The pilot of our one-seat multicopter needs a small instrument panel over his shins. It stands on the frame's front beam, a flat 3 mm plate with its top at height 547. The beam runs from y 600 to 700 (y forward from the craft's datum, which lies 11 mm behind the centre of thrust) and is at least 396 wide. Behind it an opening 304 wide must stay free for the legs.

It carries a key switch and an emergency stop, both for 22.3 mm holes and 45 deep behind the panel, a gauge with a 52 mm body and 57 mm bezel, and a pocket for a 170 × 110 × 38 handset. The pocket is 177 wide, with M4 screws 194 apart. The stop has to be within easy reach and will be hit in a hurry: allow 300 N square to the panel. No sharp edge may face the legs. Six a year.

At six a year this is 2 mm 5052-H32, laser-cut, bent and painted. The panel is 336 mm wide between its cheeks and 135 mm long, tilted 55° from level so that it faces the pilot. Its lower edge is at y 545, height 568, above the leg opening, and ends in an 18 mm lip turned away from the shins.

The pocket sits in the middle, with its screws at ±97 mm. The key switch goes top left and the stop top right, 139 mm from the centre, with the gauge below the key, so nothing overlaps.

That puts the stop only 29 mm from a side cheek, which takes the blow in its own plane. 300 N there gives about 17 N m at the cheek's foot. The foot is 48 mm long, so the stress is 17,000 / 768 = 22 MPa. Each foot turns outward onto the beam and takes two rivets, clear of the opening. The turned foot bends harder at its rivets than the cheek does, so the 300 N push is to be tested.

The panel's own stop is not within easy reach. Strapped in against the seat's back, the pilot has his shoulder joint about 170 mm behind the datum and 710 high. The button stands 40 mm proud of the panel and is still some 745 mm from that joint, while a small man's hand grips at about 610. A panel 135 mm nearer would be in the way of his knees. So the frame's designer is asked for a second stop of the same kind at the pilot's right hand, in the plate that also forms the beam: 266 mm from the middle at y 262, where a 22.3 mm hole replaces the 48 mm lightening hole. Its button then stands at height 587, about 455 mm from the joint. It is to be wired in series with this one, pole for pole, so that either cuts the power, and it must take the same 300 N. The panel keeps its own stop, as the brief asks. Until the second is fitted, the craft is not to fly, nor are its rotors to run on the ground with a pilot aboard.

The part in FreeCAD (millimetres):

```python
"""Dash. Its cheeks stand on the ring's front beam, and take a blow on the stop button; toward the shins it ends in a turned lip."""

import math
import FreeCAD as App
import Part
from FreeCAD import Vector

LOW, HIGH = 474, 494
TUBE_H = 50
SOCKET_H = TUBE_H + HIGH - LOW
RING_T = 3
RING_TOP = LOW + SOCKET_H + RING_T
SHEET_T = 2
RIVET_HOLE = 4.9
DASH_HALF, DASH_AT, DASH_ANGLE, DASH_L, DASH_LIP = 168, (545, 568), 55, 135, 18  # it stands over the shins
DASH_FOOT, DASH_RIVET_AT = (634, 682, 28), (186, 12)  # from, to, width; x, and from the foot's ends
SWITCH_X, SWITCH_AT, SWITCH_HOLE = 139, 104, 22.3  # IEC 60947 panel hole
GAUGE_AT, GAUGE = (-135, 46), (52, 30, 57, 6)  # for the usual 52 mm instrument hole: body and bezel
HANDSET_AT = 20
CRADLE_SCREW = (97, 22)
CLEAR = {3: 3.4, 4: 4.5, 5: 5.5, 6: 6.6, 8: 9}
SIDES = (1, -1)
FAR = 3000


def corner(before, at, after, radius):
    """Start, middle and end of the arc that rounds a corner."""
    u, v = (before - at).normalize(), (after - at).normalize()
    half = u.getAngle(v) / 2
    reach = radius / math.tan(half)
    return at + u * reach, at + (u + v).normalize() * (radius / math.sin(half) - radius), at + v * reach


def outline(corners):
    """A face from corners (x, y, radius)."""
    points, count = [Vector(x, y, 0) for x, y, r in corners], len(corners)
    turns = []
    for k, p in enumerate(points):
        radius = corners[k][2]
        turns.append(corner(points[k - 1], p, points[(k + 1) % count], radius) if radius else (p, None, p))
    edges = []
    for k, (start, middle, end) in enumerate(turns):
        if middle is not None:
            edges.append(Part.Arc(start, middle, end).toShape())
        edges.append(Part.LineSegment(end, turns[(k + 1) % count][0]).toShape())
    return Part.Face(Part.Wire(edges))


def strip(points, thickness, radius=None):
    """The section of a bent sheet or strap. The points lie on one face, and the metal lies left of them."""
    radius, points = radius or thickness, [Vector(x, y, 0) for x, y in points]
    ways = [(b - a).normalize() for a, b in zip(points, points[1:])]
    near, far = [], []
    for p, u, v in zip(points, ways[:1] + ways, ways + ways[-1:]):
        turn = u.cross(v).z
        radii = (0, 0) if abs(turn) < 1e-9 else (radius + thickness, radius)[::1 if turn > 0 else -1]
        q = p + Vector(0, 0, 1).cross(u + v) * (thickness / (1 + u.dot(v)))
        near.append((p.x, p.y, radii[0]))
        far.append((q.x, q.y, radii[1]))
    return outline(near + far[::-1])


def at(x, y, z=0):
    return App.Placement(Vector(x, y, z), App.Rotation())


def holes(places, diameter, deep, out=1.0):
    """Drills at places whose z points out of the work."""
    drill = Part.makeCylinder(diameter / 2, deep + out, Vector(0, 0, -deep))
    return [drill.transformed(place.toMatrix()) for place in places]


def slab(rear, front, low=0):
    return Part.makeBox(FAR, front - rear, FAR, Vector(-FAR / 2, rear, low))


def pairs(x, y):
    return [(side * x, y) for side in SIDES]


DASH_RIVETS = [p for y in (DASH_FOOT[0] + DASH_RIVET_AT[1], DASH_FOOT[1] - DASH_RIVET_AT[1]) for p in pairs(DASH_RIVET_AT[0], y)]


def across(profile, half):
    """A side view (y, z) drawn out to both sides."""
    face = profile.rotated(Vector(0, 0, 0), Vector(1, 1, 1), 120).translated(Vector(-half, 0, 0))
    return face.extrude(Vector(2 * half, 0, 0))


def lengthwise(profile, rear, front):
    """A view from behind (x, z) drawn out along y."""
    face = profile.rotated(Vector(0, 0, 0), Vector(1, 0, 0), 90).translated(Vector(0, rear, 0))
    return face.extrude(Vector(0, front - rear, 0))


DASH = App.Placement(Vector(0, *DASH_AT), App.Rotation(Vector(1, 0, 0), DASH_ANGLE))  # its hidden face
CRADLE = DASH * at(0, HANDSET_AT, SHEET_T)

cheeks = strip([(-DASH_HALF, -DASH_L), (-DASH_HALF, 0), (DASH_HALF, 0), (DASH_HALF, -DASH_L)], SHEET_T)
rear, front, width = DASH_FOOT

dash = lengthwise(cheeks, 14, DASH_L).transformed(DASH.toMatrix())
dash = dash.common(slab(0, front, RING_TOP + 3 * SHEET_T))
panel = across(strip([(0, -DASH_LIP), (0, 0), (DASH_L, 0)], SHEET_T), DASH_HALF - 3 * SHEET_T)
dash = dash.fuse(panel.transformed(DASH.toMatrix())).removeSplitter()
for side in SIDES:
    foot = [(side * DASH_HALF, RING_TOP + 12), (side * DASH_HALF, RING_TOP), (side * (DASH_HALF + width), RING_TOP)]
    dash = dash.fuse(lengthwise(strip(foot[::side], SHEET_T), rear, front)).removeSplitter()

drills = holes([DASH * at(*p) for p in pairs(SWITCH_X, SWITCH_AT)], SWITCH_HOLE, 1, 5)
drills += holes([DASH * at(*GAUGE_AT)], GAUGE[0] + 0.4, 1, 5)
drills += holes([CRADLE * at(*p) for p in pairs(*CRADLE_SCREW)], CLEAR[4], 5)
drills += holes([at(*p, RING_TOP) for p in DASH_RIVETS], RIVET_HOLE, 1, 5)
dash = dash.cut(drills).removeSplitter()

result = dash
Part.show(result)
```
